Hot gas and oil pass from a pump's iron valve chest into an aluminium tank through an oblong port. The two castings are bolted metal to metal, so that dowels and screws keep their grip. The joint round the port still has to be tight.

What surrounds the seal:

- Port in the chest: 74 x 24 mm, corner radius 8 mm.
- Recess round it, open to the port: 92 x 42 mm, corner radius 17 mm, 1.6 mm deep.
- The tank's flat, machined face closes the recess.
- Up to 0.7 bar gauge inside, air outside.
- Mineral oil, air and water vapour at up to 120 °C, for years.
- No rubber may be squeezed into the port.
- One for each pump, 400 a year.

With the castings touching, only the recess decides how far the seal is squeezed. A 2 mm sheet in 1.6 mm of depth is pressed by a fifth, whatever the screws do.

Rubber keeps its volume, so it needs somewhere to go. The recess is 9 mm wide from its wall to the port. A ring that filled it would bulge into the gas stream. I make the ring 6 mm wide. Squeezed, it spreads along the straight sides to 6 x 2 / 1.6 = 7.5 mm and stops 1.5 mm short of the port. The corners are tighter, since the rubber crowds inward there: the ring's inner radius shrinks from 11 mm to √(17² - (17² - 11²) x 2 / 1.6) = 8.9 mm, 0.9 mm short of the port's 8 mm. Its outside is 92 x 42 mm, so the recess wall places it and bears the gas pressure. The window is 80 x 30 mm.

FKM stands hot oil at 120 °C for years, where NBR would harden. I cut the ring from sheet, which needs no tool of its own.

The part in build123d (millimetres):

```python
"""Outlet gasket. In its recess between valve chest and tank, which squeezes it by a fifth"""

from build123d import *

OUTLET = (48, 122, 101, 125)
PAD_GASKET_T = 2
OUTLET_GASKET = (3, 9)
Z = Vector(0, 0, 1)
CUT = Mode.SUBTRACT


def panel(u0, u1, v0, v1, r):
    """A rectangle with round corners, from its edges."""
    with BuildSketch() as outline:
        with Locations(((u0 + u1) / 2, (v0 + v1) / 2)):
            RectangleRounded(u1 - u0, v1 - v0, r)
    return outline.sketch


def along_z(sketch, z0, z1, mode=Mode.ADD):
    extrude(Plane.XY.offset(z0) * sketch, z1 - z0, dir=Z, mode=mode)


def round_outlet(margin):
    x0, x1, z0, z1 = OUTLET
    return panel(x0 - margin, x1 + margin, z0 - margin, z1 + margin, 8 + margin)


with BuildPart() as part:
    along_z(round_outlet(OUTLET_GASKET[1]), 0, PAD_GASKET_T)
    along_z(round_outlet(OUTLET_GASKET[0]), 0, PAD_GASKET_T, CUT)

result = part.part
```
